A benchtop laboratory robot of about 50 kg stands on a welded rectangular base, 710 mm wide, and this is the base's rear edge member. Take the bench under the middle of that edge as datum, with x to the right seen from the front. The member's top is at 50 mm. It joins a side member at each end, a 1.5 mm floor whose top is at 46.5 mm, and three cross members at x -270, 0 and 270. An 8 mm drain hose in 12 mm snap bushes must leave rearward at x -66, 14 mm up. A 6 mm mains cord must pass from x -248 to x -52 out of reach, entering and leaving upward through strain reliefs that need a hole 11.1 mm round with flats 10 mm apart. Two people lift the robot by its front and rear edges; its tower stands at the rear, which puts about two thirds of the weight, 330 N, on this one. Splashes are likely; 300 are needed a year.

The cord has to be out of reach, so the member is hollow and doubles as its conduit. I use S235 box tube, 15 x 45 x 1.5 mm, sawn and drilled, with the two flat-sided holes milled. Inside it is 12 mm wide, enough for the 6 mm cord.

Both ends are mitred at 45°, so that side members of the same tube close the corners without open ends.

The 12 mm drain holes go through both side walls, low down, and the cord lies above the hose. The strain reliefs sit in the top wall. Their flats face front and rear, so each hole takes only 10 of the 15 mm width.

Lifting is the worst load. With 330 N at mid-span, the weakest section, at x -66, where the drain holes cut both side walls, sees 48 N m. Its modulus is about 1,120 mm³, which gives about 43 MPa. Welding suits the steel, and paint keeps splashes off it.

The model, in OpenSCAD:

```openscad
// Rear rail, about the tube's middle, 27.5 mm above the bench. It is drawn turned half round about z, so that x runs to the left seen from the front.

$fn = 96;
eps = 0.01;

BUSH_D = 12;
GRIP_HOLE = 11.1;
GRIP_FLATS = 10;
BASE_W = 710;
RIM_Z = 50;
RAIL_W = 15;
RAIL_H = 45;
RAIL_WALL = 1.5;
TUBE_R = 2;
RAIL_Z = RIM_Z - RAIL_H / 2;
CORD_GRIPS = [-248, -52];  // the mains cord runs inside the rail, from the first of these holes to the second
DRAIN_OUTLET = [-66, 14];  // x, z

module rectangle(w, h, r) {
    offset(r = r) square([w - 2 * r, h - 2 * r], center = true);
}

module box_tube(length, w, h, wall) {
    rotate([90, 0, 90])
        linear_extrude(length, center = true)
            difference() {
                rectangle(w, h, TUBE_R);
                rectangle(w - 2 * wall, h - 2 * wall, max(TUBE_R - wall, 0));
            }
}

// Mitred tube along x; its outer face looks toward -y.
module base_rail(length) {
    end = length / 2;
    side = RAIL_W / 2;
    intersection() {
        box_tube(length + 4 * eps, RAIL_W, RAIL_H, RAIL_WALL);
        linear_extrude(RAIL_H + 2, center = true)
            polygon([
                [-end - eps, -side - eps],
                [end + eps, -side - eps],
                [end - RAIL_W - eps, side + eps],
                [RAIL_W - end + eps, side + eps]
            ]);
    }
}

// A round with two flats that face along y, from z = 0 downward.
module flatted(d, flats, depth) {
    translate([0, 0, -depth - eps])
        linear_extrude(depth + 2 * eps)
            intersection() {
                circle(d = d);
                square([d + 1, flats], center = true);
            }
}

difference() {
    base_rail(BASE_W);

    // the drain hose leaves here
    translate([-DRAIN_OUTLET[0], 0, DRAIN_OUTLET[1] - RAIL_Z])
        rotate([90, 0, 0])
            cylinder(d = BUSH_D, h = RAIL_W + 2 * eps, center = true);

    for (x = CORD_GRIPS)
        translate([-x, 0, RAIL_H / 2])
            flatted(GRIP_HOLE, GRIP_FLATS, RAIL_WALL);
}
```
